Air leaves a robot vacuum's dust bin through a wide slot and must reach the round inlet of a blower ahead of it. You have the lower half of that flat duct; the upper half meets it at z 61. Suction is 1,000 Pa. 300,000 a year.

Datum: robot's centre on the floor, x right, y forward.
- Bin end: a rubber frame grips the duct's last 4 mm, up to y -41.05. The whole duct there is x ±48, z 54.5 to 68, corners 2.6.
- The upper half has 2 mm walls, with a rebate 1 wide and 1.05 deep inside its edge.
- Blower inlet: 28 across at (-29, 18), top face z 53, with a foam ring 2 thick on it.
- Posts at (52, -29) and (-55, -29), tops at z 59, take 2.6 mm screws.
- Keep clear of a motor: x above 31, y -12 to 15, up to z 64; and of its tags: x above 26, y -8 to 11. A circuit board starts at y 39.5.

The room left over is a triangle, wide at the bin and narrow at the blower, and the tray takes that shape. Its right side slants past the motor, and its nose is an arc of 19 mm about the inlet that ends at y 37, clear of the board.

ABS suits it: it moulds flat, and it welds to an upper half of the same plastic. Walls and floor are 2 mm. Along the seam a tongue, 1 mm high, enters the upper half's rebate for an ultrasonic weld, which needs neither glue nor gasket. With a plain tongue that weld couldn't be relied on to be airtight: the tongue clears the rebate by 0.05 mm at its side and top, and only flat faces would meet at z 61, with nothing to start the melt. So a pointed ridge, 0.4 mm high and 0.5 mm wide, runs along the whole of the tongue's top. It touches the rebate's roof 0.35 mm before the halves close and melts first; its section of 0.11 mm² fills the 0.10 mm² left round the tongue. Lower outer edges are rounded by 2.6 mm to suit the rubber frame.

The floor lies at z 54.5, so it squeezes the blower's foam ring from 2 to 1.5 mm. At the mouth the duct is 92 x 9.5 mm inside, 874 mm² against the inlet's 616. Where it reaches the inlet it has narrowed to about 510 mm², which costs a little suction. Two ears, 2 mm thick, rest on the posts.

The model, in build123d:

```python
"""Intake tray."""

import math
from build123d import *

DRAFT = 0.6  # degrees, the usual draft of a moulded wall
CUT = Mode.SUBTRACT
FAN = (-29, 18)
DUCT_WALL, MOUTH_HALF, MOUTH_Y, INTAKE_Z = 2, 48, -41.05, (54.5, 61, 68)
RIDGE_W, RIDGE_TIP, RIDGE_H = 0.5, 0.05, 0.4  # the ridge on the tongue, which melts first in the weld: width at its foot and tip, height
INTAKE_EARS = [(52, -29), (-55, -29)]


def polar(r, angle, about=(0, 0)):
    return about[0] + r * math.cos(math.radians(angle)), about[1] + r * math.sin(math.radians(angle))


def bearing(a, b):
    """The direction from a to b, in degrees."""
    return math.degrees(math.atan2(b[1] - a[1], b[0] - a[0]))


def chain(arcs):
    """A face from corners (start, middle, end), joined by straight lines; a sharp corner has no middle."""
    edges = []
    for (a, m, b), (following, _, _) in zip(arcs, arcs[1:] + arcs[:1]):
        if m:
            edges.append(Edge.make_three_point_arc(a, m, b))
        if math.dist(b, following) > 1e-6:
            edges.append(Edge.make_line(b, following))
    return Face(Wire(edges))


def outline(corners, grow=0):
    """The face inside corners (x, y) or (x, y, radius), with every side moved outward by grow."""
    if sum(a[0] * b[1] - a[1] * b[0] for a, b in zip(corners, corners[1:] + corners[:1])) < 0:
        corners = corners[::-1]
    arcs = []
    for before, here, after in zip(corners[-1:] + corners[:-1], corners, corners[1:] + corners[:1]):
        coming = bearing(before, here)
        turn = (bearing(here, after) - coming + 180) % 360 - 180
        hand, half = math.copysign(1, turn), math.radians(abs(turn) / 2)
        tip = polar(grow / math.cos(half), coming + turn / 2 - 90, here)
        r = here[2] + hand * grow if len(here) > 2 else 0
        if r < 0.1:
            arcs.append((tip, None, tip))
        else:
            middle = polar(r / math.cos(half) - r, coming + turn / 2 + 90 * hand, tip)
            arcs.append((polar(-r * math.tan(half), coming, tip), middle, polar(r * math.tan(half), coming + turn, tip)))
    return chain(arcs)


def hull(circles, grow=0):
    """The face inside a band stretched round circles (centre, radius), listed anticlockwise."""
    normals = [bearing(a, b) - math.degrees(math.acos((ra - rb) / math.dist(a, b))) for (a, ra), (b, rb) in zip(circles, circles[1:] + circles[:1])]
    arcs = []
    for (centre, r), start, end in zip(circles, normals[-1:] + normals[:-1], normals):
        arcs.append(tuple(polar(r + grow, start + (end - start) % 360 * share, centre) for share in (0, 0.5, 1)))
    return chain(arcs)


def oblong(x0, x1, y0, y1, r=0):
    return outline([(x0, y0, r), (x1, y0, r), (x1, y1, r), (x0, y1, r)])


def prism(sketch, z0, z1, slope=DRAFT, on=Plane.XY):
    """The sketch extruded from z0, where it has its size, to z1, narrowing by slope degrees."""
    (face,) = sketch.faces()
    way = math.copysign(1, z1 - z0)
    with BuildPart() as feature:
        extrude(face.moved(Pos(0, 0, z0)), amount=abs(z1 - z0), dir=(0, 0, way))
        if slope:
            walls = [f for f in feature.faces() if f.bounding_box(optimal=False).size.Z > abs(z1 - z0) / 2]
            draft(walls, Plane((0, 0, z0), z_dir=(0, 0, way)), slope)
    return feature.solid().moved(on.location)


def block(x0, x1, y0, y1, z0, z1, slope=DRAFT, r=0, on=Plane.XY):
    return prism(oblong(min(x0, x1), max(x0, x1), min(y0, y1), max(y0, y1), r), z0, z1, slope, on)


def peg(at, d, z0, z1, slope=DRAFT, on=Plane.XY):
    """A round boss or hole, d across at z0 and narrowing toward z1."""
    base = Plane((*at, z0), (0.6, 0.8, 0), (0, 0, z1 - z0))
    long = abs(z1 - z0)
    shape = Solid.make_cone(d / 2, d / 2 - long * math.tan(math.radians(slope)), long, base) if slope else Solid.make_cylinder(d / 2, long, base)
    return shape.moved(on.location)


def clipped(shape, *others):
    """What shape has in common with all the others."""
    for other in others:
        shape = Compound(list(shape.intersect(other).solids()))
    return shape


def ear(at, toward, r=2.7, reach=4):
    """A lug round a screw that runs into the wall of its piece."""
    return hull([(at, r), (polar(reach, bearing(at, toward), at), r + 0.3)])


def duct_half(plan, split, face):
    """A shallow tray from the seam at split to its face; the lower half has a ridged tongue and the upper a rebate, for the ultrasonic weld."""
    way = math.copysign(1, face - split)
    with BuildPart() as half:
        add(prism(outline(plan), split, face))
        fillet(half.faces().sort_by(Axis.Z)[-1 if way > 0 else 0].edges(), 2.6)
        if way < 0:
            add(prism(outline(plan, -1.05), split, split + 1, 0))
            middle, lean = -(1.05 + DUCT_WALL) / 2, math.degrees(math.atan2((RIDGE_W - RIDGE_TIP) / 2, RIDGE_H))
            ridge = prism(outline(plan, middle + RIDGE_W / 2), split + 1, split + 1 + RIDGE_H, lean)
            add(ridge.cut(prism(outline(plan, middle - RIDGE_W / 2), split + 1, split + 2, -lean)))
        add(prism(outline(plan, -DUCT_WALL), split - 1.5 * way, face - way * DUCT_WALL), mode=CUT)
        if way > 0:
            add(prism(outline(plan, -1), split - 1, split + 1.05, 0), mode=CUT)
    return half.part


def intake_half(face):
    nose_r = MOUTH_HALF + FAN[0]
    corner = (MOUTH_HALF, -35)
    slope = bearing(corner, FAN) - math.degrees(math.asin(nose_r / math.dist(corner, FAN)))
    apex = (-MOUTH_HALF, corner[1] - 2 * MOUTH_HALF * math.tan(math.radians(slope)), nose_r)
    half = duct_half([(-MOUTH_HALF, -55, 4), (MOUTH_HALF, -55, 4), (*corner, 6), apex], INTAKE_Z[1], face)
    return clipped(half, block(-60, 60, MOUTH_Y, 80, INTAKE_Z[1] + math.copysign(2, INTAKE_Z[1] - face), 2 * face - INTAKE_Z[1]))


with BuildPart() as tray:
    add(intake_half(INTAKE_Z[0]))
    add([prism(ear(at, (0, at[1]), 3, reach), INTAKE_Z[1], INTAKE_Z[1] - 2, 0) for at, reach in zip(INTAKE_EARS, (6.6, 5))])
    add([peg(FAN, 28, 50, INTAKE_Z[0] + 2.5, 0), *[peg(at, 2.9, 58, 62, 0) for at in INTAKE_EARS]], mode=CUT)

result = tray.part
```
